This holder, 150 a year, joins a grinder's fixed centre to a keyless sliding quill that has a 16 mm socket, 27 mm deep, in its nose. Taking the nose and the quill's axis as datum, the centre's axis runs parallel, 16.3 mm to the front and 17.2 mm up; its flat sole, 9.5 mm from that axis, rests on a seat that faces upwards and 35° to the front, with a groove 10 mm wide and 3.5 mm deep along its middle and M6 screws 14 and 38.5 mm ahead of the nose. The point, 82 mm ahead, takes 150 N across, which also pushes it back with 87 N, and only a level, dusty guide, 31 mm wide and centred 15.5 mm below the quill's axis, can stop the head from swinging: it reaches 28.5 mm ahead of the nose, or 43.5 mm once the quill is drawn back 15 mm.

With no key, a load on the offset point twists the head by up to 150 × 23.8 = 3.6 Nm. I give the head a flat that runs on the guide. The head is 41 mm in diameter, which makes the flat 27 mm wide, so its edge meets that twist with 3,570 / 13.4 = 266 N.

Flat and centre seat are on the same piece. The twist therefore does not pass through the joint with the quill, and a small angular error in pressing does not tilt the centre. The spigot is 24 mm long and 0.025 mm oversize. At its 15.4 mm relief, even without the guide's help, bending is (150 × 84 + 87 × 23.8) / 359 = 41 MPa.

A tongue 2.5 mm high locates the centre with 0.02 mm of play. It stays 1 mm short of the groove's floor, so the sole seats flat. The M6 threads are 12 mm deep.

The holder is turned and milled from toughened 42CrMo4. The flat is induction hardened against dust; spigot, seat and flat are ground.

The model, in OpenSCAD:

```openscad
// Centre holder. Origin on the quill's axis at its nose, x ahead, z square to the seat:
// drawn turned 35 degrees about x from its place in the grinder, so that the seat lies level.

$fn = 192;

PITCH = 1;  // M6
CORE = 5;
SOCKET_D = 16;
GIB_TOP = -15.5;
HEAD_D = 41;
HEAD_L = 39.5;
HEAD_CHAMFER = 0.8;
COLLAR_D = 26;
COLLAR_L = 4.5;
HOLDER_L = COLLAR_L + HEAD_L;
SPIGOT_D = SOCKET_D + 0.025;
SPIGOT_L = 24;
SPIGOT_RELIEF = [15.4, 2];  // diameter, length
SEAT_TILT = 35;
SEAT_Z = 14;
CHEEK_Y = 12.5;
FLAT = -GIB_TOP;
FLUTE_L = 24;  // along the cheek's edge
FLUTE_W = 2.4;
FLUTE_Y = 13.3;
FLUTE_FLOOR = 12.5;
TONGUE_W = 10;
TONGUE_H = 2.5;
TONGUE_PLAY = 0.02;
CENTRE_TAP = [6, 12];  // diameter, depth
CENTRE_X = 6.5;
CENTRE_Y = -3.5;
CENTRE_HOLES = [7.5, 32];
eps = 0.01;

// A blind thread, down from the origin: the core hole runs on for two pitches.
module tapped(size, depth) {
    translate([0, 0, -depth])
        cylinder(d = size, h = depth + eps);
    translate([0, 0, -depth - 2 * PITCH])
        cylinder(d = CORE, h = depth + 2 * PITCH + eps);
}

// A rectangle from corner to corner.
module span(u0, v0, u1, v1) {
    translate([u0, v0])
        square([u1 - u0, v1 - v0]);
}

// A body of revolution about x, from its [x, diameter] corners.
module turned(profile) {
    rotate([0, 90, 0])
        rotate_extrude()
            polygon(concat(
                [[0, profile[0][0]]],
                [for (p = profile) [p[1] / 2, p[0]]],
                [[0, profile[len(profile) - 1][0]]]
            ));
}

// The corners of a cylinder with both edges chamfered.
function drum(x0, x1, d, edge) =
    [[x0, d - 2 * edge], [x0 + edge, d], [x1 - edge, d], [x1, d - 2 * edge]];

relief_d = SPIGOT_RELIEF[0];
relief_l = SPIGOT_RELIEF[1];

difference() {
    turned(concat(
        [
            [-SPIGOT_L, relief_d],
            [relief_l - SPIGOT_L, SPIGOT_D],
            [-relief_l, SPIGOT_D],
            [-relief_l, relief_d],
            [0, relief_d],
            [0, COLLAR_D],
            [COLLAR_L, COLLAR_D]
        ],
        drum(COLLAR_L, HOLDER_L, HEAD_D, HEAD_CHAMFER)
    ));

    // Seat with its tongue, and the tilted flat
    translate([COLLAR_L - eps, 0, 0])
        rotate([90, 0, 90])
            linear_extrude(HEAD_L + 2 * eps) {
                difference() {
                    span(-HEAD_D, SEAT_Z, CHEEK_Y, HEAD_D);
                    translate([CENTRE_Y, SEAT_Z])
                        square([TONGUE_W - TONGUE_PLAY, 2 * TONGUE_H], center = true);
                }
                rotate(-SEAT_TILT)
                    span(-HEAD_D, -HEAD_D, HEAD_D, -FLAT);
            }

    // Flute along the cheek
    translate([COLLAR_L, FLUTE_Y, FLUTE_FLOOR])
        linear_extrude(HEAD_D)
            hull()
                for (side = [-1, 1])
                    translate([side * (FLUTE_L - FLUTE_W / 2), 0])
                        circle(d = FLUTE_W);

    for (x = CENTRE_HOLES)
        translate([CENTRE_X + x, CENTRE_Y, SEAT_Z + TONGUE_H])
            tapped(CENTRE_TAP[0], CENTRE_TAP[1]);
}
```
